Four suspension arms on each robot rock a few degrees on fixed 25 mm pins, and each arm needs a bearing body; that makes 1,600 a year. The pin spans two steel walls 76 mm apart. The arm is a 20 mm steel plate lying, depending on the arm, 2 to 22 mm or 9 to 29 mm from one of the walls. Two flanged bronze bushes, 25 x 28 mm and 25 mm long including a 1.5 mm flange, run on the pin and must be greased in service on a dusty floor. Each pivot takes 4.4 kN across the pin together with a tilting moment of 290 Nm.

The tilting moment decides the length. A tube that fills the gap, 72.4 mm plus two flanges and 0.3 mm of play each side, sets the bushes' middles 50.4 mm apart. The moment then makes 5.8 kN; with the direct load, one bush sees at most 10.2 kN, or 16 MPa on its projected area.

The boss is turned from S355 tube, which welds well to the arm's plate. It is 38 mm outside with a 28 mm bore, a wall of 5 mm. The bore is finished after welding, because the weld pulls it out of round.

The bushes leave a 25.4 mm chamber between them for grease. The M6 nipple hole is 43 mm from the end: still inside the chamber, yet clear of the plate and its weld in both arm positions. At mid-length, only 6 mm would be left beside the plate for the weld.

CAD program (CadQuery, mm):

```python
"""Pivot boss. Takes a bush at each end, with a grease chamber between them.
z = 0 is the end nearer the arm's plate, 1.8 mm from the wall that the plate's place is measured from."""

import cadquery as cq

LEAD = 0.5  # lead-in chamfer of turned pieces
ROCKER_PLAY = 0.3
PIVOT_D = 25
BOSS_D, BUSH, BUSH_FLANGE, NIPPLE_AT = 38, (PIVOT_D, 28, 25), (35, 1.5), 43
CHEEK_GAP = 76
BOSS_L = CHEEK_GAP - 2 * (ROCKER_PLAY + BUSH_FLANGE[1])

boss = (
    cq.Workplane("XY")
    .circle((BOSS_D - 0.05) / 2)
    .circle(BUSH[1] / 2)
    .extrude(BOSS_L)
    .faces("|Z")
    .edges()
    .chamfer(LEAD)
)
nipple_hole = cq.Workplane("YZ", origin=(0, 0, NIPPLE_AT)).circle(6 / 2).extrude(BOSS_D)

result = boss.cut(nipple_hole)
```
